- Purpose: carry heat from four power transistors into an earthed aluminium housing, and insulate them from it.
- The transistors lie in a line at 20 mm pitch, centred on the seat. Each is a TO-247 of 16 x 21 mm, and its flat back has a live metal face of about 14 x 17 mm.
- The seat is a flat cast face of 84.6 x 32.6 mm, not machined.
- A spring presses each transistor down with 45 N.
- Each one loses up to 12 W. No more than 10 K may be lost across this part.
- Up to 435 V to earth. Keep at least 4 mm along the surface from any transistor to bare metal.
- 80,000 a year.

An unmachined casting and four separate transistors need something soft that fills the gaps, conducts heat and insulates. Filled silicone sheet does all three; this one has 5 W/mK.

It is 0.8 mm thick, and about 0.7 mm under the springs. The heat leaves through the transistor's metal face. Through 14 x 17 mm, 12 W then loses 12 x 0.0007 / (5 x 0.000238) = 7.1 K, within the 10 K allowed. A sheet of 3 W/mK would lose 12 x 0.0007 / (3 x 0.000238) = 11.8 K, which is 1.8 K too much. The grade of 5 W/mK must be as soft as that one, so that the springs still press it to 0.7 mm.

One sheet serves all four transistors, so there is one piece to place and no joint between live backs. It measures 84 x 32 mm, nearly the whole seat. The row is 76 mm long, so the sheet stands out by 4 mm at the ends and 5.5 mm along the sides. With its thickness that makes 4.7 mm along the surface at the nearest place.

It is a rectangle with R2 corners, cut on a steel-rule die. Its own tack holds it until the springs are fitted.

CAD program (build123d, mm):

```python
"""Thermal pad. Filled for 5 W/mK, and drawn free; the springs press the transistors into it."""

from build123d import *

CORNER_R = 2  # cut sheets, bars and boards
THERMAL_PAD = (84, 32, 0.8)
MIDDLE = [(0, 0)]


def rects(w, h, r=0, z=0, at=MIDDLE, plane=Plane.XY):
    with BuildSketch(plane.offset(z)) as s:
        with Locations(*at):
            RectangleRounded(w, h, r) if r else Rectangle(w, h)
    return s.sketch


def flat_sheet(w, h, t, r=CORNER_R):
    with BuildPart() as p:
        extrude(rects(w, h, r), t)
    return p.part


result = flat_sheet(*THERMAL_PAD)
```
